- Lower half of a flying wing's centre body: it carries the equipment, lands on grass and gives the thrower a hold. 8,000 a year.
- Datum: x from the centreline, y forward from the wing root's trailing edge, z up from the joint with the upper half.
- Joiner tubes, 8 mm, cross at y = 109 and 276, z = 0.
- Wing tongues enter at x = ±108 to 128, y = 150 to 375, down to z = −9; their lock screws come from below at x = ±116, y = 207.
- Battery tray, 62 x 140 x 1.4 mm, centred at y = 432, sole at z = −26.
- Camera, 41 wide, 59 long, 21 high, centred at y = 205, sole at z = −28; it looks down at x = 5, y = 218.
- Motor mount held at y = −53 to −22; nose frame at y = 630.
- Lens window, pressed into a 24 mm port from below; its rim seats at z = −33.
- Receiver, 30 x 46 mm, centred at y = 81, sole at z = 0; controller's sole at z = −12; video transmitter, 22 x 30 mm, centred at y = 580, sole at z = −23.4; power plug at x = 40, y = 322, sole at z = −21.
- Tube guides, 11 mm across and 12 mm long with 14 mm flanges, have their outer ends at x = ±102 on the front tube and ±111 on the rear one. The motor cover's screws come from below at x = ±21.8, y = −64.
- The controller behind the camera needs outside air.
- Balance point: y = 184.
- Landing: 2.4 kg at 10 g, 235 N. Every gram counts.

This half must be light, yet land with 235 N. I mould it in foam, parted on the glue face, so every bed and bay opens upward and cores in one pull.

Most of the skin is 3.9 mm. Under the battery, where it lands, the belly is 12 mm thick, with lengthwise rails and cross ribs that carry the tray. The tubes, tongues and motor mount lie in half beds on the joint, and the upper half closes them.

The camera's pocket is 0.25 mm tight on each side, so the foam grips it. The lens port flares outward below the camera's window, which seats at z = −33, about 10 mm above the belly's skin.

Two finger recesses, 25 by 77 mm, flank the belly near the balance point, where a thrower needs them. Two small bumps at y = 184 mark that point. A flush ramp ahead of the controller lets in cooling air, and a narrow keel runs under the tail.

The part in CadQuery (millimetres):

```python
"""Lower body."""

import math
import cadquery as cq

SEAM = 0.2  # between foam mouldings
FOAM_GRIP = 0.25  # foam gives this much at each face of what it grips
ROOT_X, TIP_X, ROOT_CHORD, SWEEP = 128, 890, 440, 33
LAND = 3  # thickness of every trailing edge
TRAILING = [(0, -150), (30, -108), (37, -82), (49, -55), (68, -30), (93, -12), (117, -2), (ROOT_X, 0), (170, -2), (260, -20), (350, -52), (440, -87), (TIP_X, -264), (1000, -307)]  # x, y
STRAKE = [(0, 640), (50, 590), (58, 548), (62, 522), (67, 501), (75, 483), (86, 469), (100, 458)]  # the leading edge runs into the nose: x, y
WING = [(0, 36, 20, 0), (ROOT_X, 34, 19, 0), (350, 26, 15, 0), (515, 22, 13, 0), (TIP_X, 14, 9, 3), (1000, 12, 8, 3)]  # x, height, depth, rise of the trailing edge
FLARE = [(ROOT_X, 388), (158, 446)]  # the body keeps the corner of the leading edge
COVER_RIB = 4.2
TONGUE_X, TONGUE_Y, TONGUE_Z = 108, (150, 375), (-9, 14)
TUBE_D = 8
FRONT_TUBE_Y = 276
REAR_TUBE_Y = 109
LOCK_X, LOCK_Y = 116, 207
NOTCH_X = 117
FIN_STEP_Y = 145
FUSELAGE = [(-260, 20, 20, 22, 12, 0.8), (-108, 29, 29, 29, 17, 0.6), (-48, 37, 38, 36, 21, 0.75), (20, 66, 45, 60, 25, 1.2), (80, 100, 52, 92, 31, 1.55), (160, 116, 61, 118, 39, 1.6), (250, 122, 70, 124, 43, 1.6),
            (330, 120, 76, 122, 45, 1.55), (400, 101, 78, 104, 45, 1.2), (460, 77, 76, 78, 46, 0.8), (520, 62, 68, 62, 46, 0.54), (580, 56, 55, 56, 43, 0.5), (630, 51, 39, 51, 39, 0.5), (680, 46, 24, 46, 30, 0.5), (780, 40, 14, 40, 16, 0.5)]
TAIL_Y, NOSE_Y, THRUST_Z, BODY_SECTIONS = -108, 630, 10, 64
BODY_SKIN = 3.9
NOSE_SKIN = 6.5
BELLY_SKIN = 12
KEEL = [(25.5, -112), (27, -85), (38, -52), (52, -10), (68, 40), (84, 82), (98, 96), (170, 96), (170, 640)]  # outline of the lower body
HATCH = [(0, 40), (27, 50), (44, 88), (58, 165), (66, 270), (61, 380), (48, 462), (28, 503), (0, 514)]
LENS_X, LENS_Y, LENS_D, LENS_Z = 5, 218, 24, -33
PAYLOAD, PAYLOAD_Y, PAYLOAD_Z = (41, 59), 205, -28  # seat of an action camera, 59 x 41 x 21, that looks down through the lens port
BALANCE_X, BALANCE_Y = 29, 184
GRIP_X, GRIP_Y, GRIP_W, GRIP_L, GRIP_Z = 47, 182, 25, 77, -17
FLOOR_Z = -12
TUNNEL_W = 19
TRAY_Y = 432
TRAY_Z = -26
TRAY_SIZE = (62, 140, 1.4)
GUIDE_D, GUIDE_L, GUIDES = 11, 12, ((102, FRONT_TUBE_Y), (111, REAR_TUBE_Y))
RECEIVER_AT = (0, 81, 0)
TRANSMITTER_AT = (0, 580, -23.4)
POWER_PLUG_AT = (40, 322, -21)
FIREWALL_Y = -53
FIREWALL_R = 25.3
COVER_SCREW = (21.8, -64)
CHEEK_X, CHEEK_H, BLADE_X, BLADE_Y = (19.2, 21.4), 26, 33, -22  # the mount is glued by two upright cheeks, each with a blade between the body's halves
NOSE_SCREW_X = 44


def tan(angle):
    return math.tan(math.radians(angle))


def curve(rows):
    """A smooth function through rows (u, a, b, ...) that never overshoots them."""
    rates = [[(q - p) / (b[0] - a[0]) for p, q in zip(a[1:], b[1:])] for a, b in zip(rows, rows[1:])]
    slopes = [rates[0], *([2 * p * q / (p + q) if p * q > 0 else 0 for p, q in zip(a, b)] for a, b in zip(rates, rates[1:])), rates[-1]]
    knots = [r[0] for r in rows]

    def at(u):
        k = min(max(sum(knot <= u for knot in knots) - 1, 0), len(rows) - 2)
        h = knots[k + 1] - knots[k]
        t = (u - knots[k]) / h
        out = [(1 + 2 * t) * (1 - t) ** 2 * a + t * (1 - t) ** 2 * h * p + t * t * (3 - 2 * t) * b + t * t * (t - 1) * h * q for a, b, p, q in zip(rows[k][1:], rows[k + 1][1:], slopes[k], slopes[k + 1])]
        return out if len(out) > 1 else out[0]

    return at


def steps(first, last, count):
    return [first + (last - first) * k / count for k in range(count + 1)]


def block(x, y, z):
    """A box between three pairs of limits."""
    x, y, z = sorted(x), sorted(y), sorted(z)
    return cq.Solid.makeBox(x[1] - x[0], y[1] - y[0], z[1] - z[0], cq.Vector(x[0], y[0], z[0]))


def rod(start, end, d, draft=0):
    """A round from start to end, d across at the start, that narrows by draft degrees a side."""
    start = cq.Vector(start)
    way = cq.Vector(end) - start
    if draft:
        return cq.Solid.makeCone(d / 2, d / 2 - way.Length * tan(draft), way.Length, start, way)
    return cq.Solid.makeCylinder(d / 2, way.Length, start, way)


def outline(points, radius=0):
    face = cq.Face.makeFromWires(cq.Wire.makePolygon([cq.Vector(p) for p in points], close=True))
    return face.fillet2D(radius, face.Vertices()) if radius else face


def column(face, low, high):
    return cq.Solid.extrudeLinear(face.moved(cq.Location(cq.Vector(0, 0, low))), cq.Vector(0, 0, high - low))


def both_sides(points):
    """The whole of a symmetric outline from its right half."""
    return points + [(-x, y) for x, y in points[::-1] if x]


def pair(shape):
    return [shape, shape.mirror("YZ")]


def lane(points, width):
    """A strip of that width along a line of points."""
    points = [cq.Vector(p) for p in points]
    ways = [(b - a).normalized() for a, b in zip(points, points[1:])]
    sides = [cq.Vector(-(a + b).y, (a + b).x, 0) * (width / 2 / (1 + a.dot(b))) for a, b in zip(ways[:1] + ways, ways + ways[-1:])]
    return outline([p - s for p, s in zip(points, sides)] + [p + s for p, s in zip(points, sides)][::-1])


trailing = curve(TRAILING)
wing_row = curve(WING)
fuselage_row = curve(FUSELAGE)
leading = curve(STRAKE + [(x, ROOT_CHORD - (x - ROOT_X) * tan(SWEEP)) for x in (115, ROOT_X, 1000)])


def thickness(t):
    """The NACA four-digit thickness line, 1 at its highest."""
    return max(2.969 * math.sqrt(t) - 1.26 * t - 3.516 * t**2 + 2.843 * t**3 - 1.036 * t**4, 0)


def foil(t, height, depth, rise):
    """Top and underside of the reflexed section, at that share of its chord."""
    t = min(max(t, 0), 1)
    return height * thickness(t) * (1.03 - 0.4 * t * t) + LAND / 2 * t + rise * t**3, -depth * thickness(t) * (0.82 + 0.5 * t) - LAND / 2 * t + rise * t**3


def wing_z(x, y):
    return foil((leading(x) - y) / (leading(x) - trailing(x)), *wing_row(x))


def body_z(x, y):
    """Top and underside of the centre body, where the fuselage blends into the wing."""
    back, height, belly, depth, full = fuselage_row(y)
    above, below = wing_z(abs(x), y)
    hump = lambda half, high: high * max(1 - (x / half) ** 2, 0) ** full
    return (hump(back, height) ** 3 + above**3) ** (1 / 3), -((hump(belly, depth) ** 3 - below**3) ** (1 / 3))


def body_skin():
    """Lofted wider and longer than the body, which is trimmed from it."""
    half_width = curve([(-260, 36), (TAIL_Y, 42), (-82, 50), (-55, 66), (-30, 92), (-10, 122), (10, 145), (50, 160), (380, 165), (412, 160)]
                       + [(leading(x), x) for x in (150, ROOT_X, 100, 86, 75, 67, 62)] + [row[:2] for row in FUSELAGE[-4:]])
    fine, run, sections = steps(FUSELAGE[0][0], FUSELAGE[-1][0], 2080), [0], []
    for a, b in zip(fine, fine[1:]):
        run.append(run[-1] + math.hypot(b - a, half_width(b) - half_width(a)))
    for s in steps(0, run[-1] - 0.1, BODY_SECTIONS):
        y = fine[sum(r <= s for r in run) - 1]
        half = half_width(y)
        middle = (half**-4 + 80**-4) ** -0.25
        xs = [middle * math.sin(a) + (half - middle) * math.sin(a) ** 5 for a in steps(0, math.pi / 2, 14)[:-1]]
        right = [(x, body_z(x, y)[1]) for x in xs] + [(half, 0)] + [(x, body_z(x, y)[0]) for x in xs[::-1]]
        ring = [cq.Vector(x, y, z) for x, z in both_sides(right)]
        sections.append(cq.Wire.assembleEdges([cq.Edge.makeSpline(ring, periodic=True, parameters=[float(k) for k in range(len(ring) + 1)])]))
    return cq.Solid.makeLoft(sections)


skin = body_skin()


def under_skin(plan, wall):
    """Cells of that plan from the chord plane down to a wall's thickness inside the skin."""
    inside = skin.moved(cq.Location(cq.Vector(0, 0, wall)))
    return [cell for face in plan.Faces() for cell in column(face, -100, 1).intersect(inside).Solids()]


def hatch_plan(inset):
    ring = [cq.Vector(p) for p in both_sides(HATCH)]
    ways = [((b - p).normalized() + (p - a).normalized()).normalized() for a, p, b in zip(ring[-1:] + ring, ring, ring[1:] + ring[:1])]
    edge = cq.Edge.makeSpline([p + cq.Vector(-w.y, w.x, 0) * inset for p, w in zip(ring, ways)], periodic=True)
    return cq.Face.makeFromWires(cq.Wire.assembleEdges([edge]))


def body_form():
    edge = [(x, y) for x, y in TRAILING if 0 < x <= NOTCH_X]
    corners = [(NOTCH_X, FIN_STEP_Y), (ROOT_X, FIN_STEP_Y), *FLARE, (FLARE[1][0], NOSE_Y)]
    left = [(-x, y) for x, y in (edge[-1:] + corners)[::-1]]
    plan = (
        cq.Workplane("XY", origin=(0, 0, -100))
        .moveTo(*edge[0])
        .spline(edge[1:], includeCurrent=True)
        .polyline(corners + left, includeCurrent=True)
        .spline([(-x, y) for x, y in edge[-2::-1]], includeCurrent=True)
        .close()
        .extrude(200)
    )
    return cq.Workplane(obj=skin).intersect(plan)


def keel(inset):
    return column(outline(both_sides([(x - inset, y + inset) for x, y in KEEL])), -100, 0)


def motor_trough():
    wall = [(0, -49), (FIREWALL_R + 0.1, -49), (FIREWALL_R + 0.1, -60), (20.5, -98), (20.5, -115), (0, -115)]
    return cq.Workplane("XY").polyline(wall).close().revolve(360, (0, 0, 0), (0, 1, 0)).translate((0, 0, THRUST_Z))


def joint_rooms():
    """Beds in the glue face of both body halves: wing tongues, tubes, tube guides, the mount's cheeks and blades, the way to the camera and the nose frame's bosses."""
    rooms = [rod((-140, y, 0), (140, y, 0), TUBE_D + 0.2) for y in (FRONT_TUBE_Y, REAR_TUBE_Y)]
    rooms += pair(block((TONGUE_X - SEAM, 145), (TONGUE_Y[0] - SEAM, TONGUE_Y[1] + SEAM), (TONGUE_Z[0] - SEAM, TONGUE_Z[1] + SEAM)))
    for x, y in GUIDES:
        rooms += pair(rod((x - GUIDE_L - 0.1, y, 0), (x + 0.1, y, 0), GUIDE_D + 0.1)) + pair(rod((x - 1.6, y, 0), (x + 0.1, y, 0), GUIDE_D + 3.2))
    rooms += pair(block((TUNNEL_W - 1, BLADE_X + 0.1), (FIREWALL_Y - 0.1, BLADE_Y + 0.1), (-1.1, 1.1)))
    rooms += pair(block((TUNNEL_W - 2, CHEEK_X[1] + 0.05), (FIREWALL_Y, BLADE_Y + 0.1), (THRUST_Z - CHEEK_H / 2 - 0.1, THRUST_Z + CHEEK_H / 2 + 0.1)))
    rooms.append(block((-17, 17), (NOSE_Y - 20, NOSE_Y + 2), (-22, 22)))
    return rooms + pair(rod((NOSE_SCREW_X, NOSE_Y - 9, 0), (NOSE_SCREW_X, NOSE_Y + 2, 0), 6.4))


def body_cells():
    """Bays between the equipment bay and the wing roots."""
    cells = []
    for points in ([(29.2, 5), (51, 5), (64, 42), (80, 84), (94.5, 98), (94.5, 120), (103.6, 120), (103.6, 265), (40, 265), (40, 70), (29.2, 70)], [(40, 287), (103.6, 287), (103.6, 379.4), (123.8, 379.4), (123.8, 421), (72, 455), (40, 455)]):
        cells += [outline([(side * x, y) for x, y in points]) for side in (1, -1)]
    return cq.Compound.makeCompound(cells).cut(hatch_plan(-BODY_SKIN))


def nose_cell():
    return outline(both_sides([(46, 526), (44, 580), (40, NOSE_Y - 15)]))


def lower_body_form():
    skid = (
        cq.Workplane("YZ")
        .polyline([(-5, -8), (-104, -8), (-100, -26.5), (-74, -26.5), (-5, -21)])
        .close()
        .extrude(6.5, both=True)
        .edges()
        .filter(lambda e: e.Center().z < -17 and abs(e.Center().x) > 6 and e.Length() > 15)
        .fillet(3)
    )
    hood = (
        cq.Workplane("XY", origin=(0, 82, -35))
        .box(28, 26, 14, centered=(True, True, False))
        .edges("|Z")
        .fillet(8)
        .faces("<Z")
        .edges()
        .fillet(4)
    )
    grip = (
        cq.Workplane("XY", origin=(GRIP_X, GRIP_Y, -60))
        .box(GRIP_W, GRIP_L, 60 + GRIP_Z, centered=(True, True, False))
        .edges("|Z")
        .fillet(10)
        .faces(">Z")
        .edges()
        .fillet(7)
    )
    body = body_form().intersect(keel(SEAM)).union(skid).union(hood)
    ball = cq.Workplane("XY").sphere(2.5).rotate((0, 0, 0), (1, 0, 0), 90)
    for x in (-BALANCE_X, BALANCE_X):
        body = body.union(ball.translate((x, BALANCE_Y, body_z(x, BALANCE_Y)[1] + 0.8)))
    for room in pair(grip):
        body = body.cut(room)
    body = body.cut(rod((LENS_X, LENS_Y, LENS_Z), (LENS_X, LENS_Y, -55), 31, -24)).cut(rod((LENS_X, LENS_Y, -50), (LENS_X, LENS_Y, -25), LENS_D))
    for room in pair(rod((LOCK_X, LOCK_Y, -30), (LOCK_X, LOCK_Y, -5), 10.6)):
        body = body.cut(room)
    # flush inlet for the controller's cooling air
    ramp = (
        cq.Workplane("YZ")
        .polyline([(158, -40), (110, -27), (110, FLOOR_Z + 1), (97, FLOOR_Z + 1), (97, -50), (158, -50)])
        .close()
        .extrude(20, both=True)
    )
    return body.cut(ramp.intersect(column(outline(both_sides([(14, 96), (5.5, 159)])), -60, 0)))


def lower_body_rooms():
    rail = TRAY_SIZE[0] / 2 - 3
    half, rear, front = PAYLOAD[0] / 2 - FOAM_GRIP, PAYLOAD_Y - PAYLOAD[1] / 2 + FOAM_GRIP, PAYLOAD_Y + PAYLOAD[1] / 2 - FOAM_GRIP
    cradle = [lane([(0, start), (0, end)], 2 * rail + 8) for start, end in ((rear - 4, rear + 4), (LENS_Y - 23, LENS_Y + 24))]
    landing = lane([(0, FRONT_TUBE_Y), (0, 520)], 2 * rail)
    grips = pair(outline([(GRIP_X + i * (GRIP_W / 2 + 4), GRIP_Y + j * (GRIP_L / 2 + 4)) for i, j in ((-1, -1), (1, -1), (1, 1), (-1, 1))], 5))
    # down to the belly's skin, between the rails and ribs
    deep = hatch_plan(0.4).cut(
        lane([(0, 0), (0, 70)], 200),
        lane([(0, 0), (0, 160)], 50),
        *pair(lane([(rail, 240), (rail, 510)], COVER_RIB)),
        *[lane([(-80, y), (80, y)], COVER_RIB) for y in (FRONT_TUBE_Y, 368, 460)],
        *grips,
        *cradle,
        lane([(POWER_PLUG_AT[0], POWER_PLUG_AT[1] - 13), (POWER_PLUG_AT[0], POWER_PLUG_AT[1] + 16)], 7),
    )
    belly = deep.intersect(landing)
    bays = deep.cut(landing)
    sides = body_cells().cut(*grips)
    nose = nose_cell().cut(lane([(0, 520), (0, TRANSMITTER_AT[1] + 15)], 22))  # a keel that carries the battery's nose and the transmitter
    # down to the floors of the bay
    shallow = (
        cq.Workplane(obj=column(hatch_plan(0.8), FLOOR_Z, 1))
        .union(cq.Workplane(obj=column(hatch_plan(0.8), TRAY_Z, 1)).intersect(block((-90, 90), (290, 520), (-50, 5))))
        .union(block((-rail - 3.3, rail + 3.3), (TRAY_Y, TRAY_Y + TRAY_SIZE[1] / 2 + 0.3), (TRAY_Z, 1)))
        .union(block((-TUNNEL_W, TUNNEL_W), (-51, 54), (FLOOR_Z, 1)))
        .union(block((-25, 25), (130, 262), (PAYLOAD_Z, 1)))
        .union(block((-25, 25), (495, 600), (TRANSMITTER_AT[2], 1)))
    )
    for face in cradle:
        shallow = shallow.cut(column(face, -50, FLOOR_Z))
    shallow = shallow.union(block((-half, half), (rear, front), (PAYLOAD_Z, 1)))
    shallow = shallow.cut(block((-12, 12), (RECEIVER_AT[1] - 15, RECEIVER_AT[1] + 15), (-50, 5)))
    for post in pair(block((rail - 2.5, rail + 2.5), (FRONT_TUBE_Y - 8, FRONT_TUBE_Y + 8), (-50, 5))):
        shallow = shallow.cut(post)
    shallow = shallow.cut(block((-4, 4), (-15, 17), (-20, 0)).moved(cq.Location(cq.Vector(POWER_PLUG_AT))))
    trough = motor_trough().intersect(block((-40, 40), (-120, 0), (-40, 1)))
    outlet = cq.Workplane("XZ", origin=(0, -62, 0)).polyline([(11, 1), (11, -11.5), (20, -5.5), (20, 1)]).close().extrude(115 - 62)
    sockets = pair(rod((LOCK_X, LOCK_Y, TONGUE_Z[0] - SEAM - 1.4), (LOCK_X, LOCK_Y, 0), 15.2))
    rooms = [*shallow.solids().vals(), *trough.solids().vals(), *pair(outlet.val()), *sockets, *pair(rod((*COVER_SCREW, -25), (*COVER_SCREW, 1), 5)), *joint_rooms()]
    return rooms + [cell for plan, wall in ((bays, BODY_SKIN), (belly, BELLY_SKIN), (sides, BODY_SKIN), (nose, NOSE_SKIN)) for cell in under_skin(plan, wall)]


form = lower_body_form()
rooms = lower_body_rooms()

result = cq.Workplane(obj=form.val().cut(*rooms).clean())
```
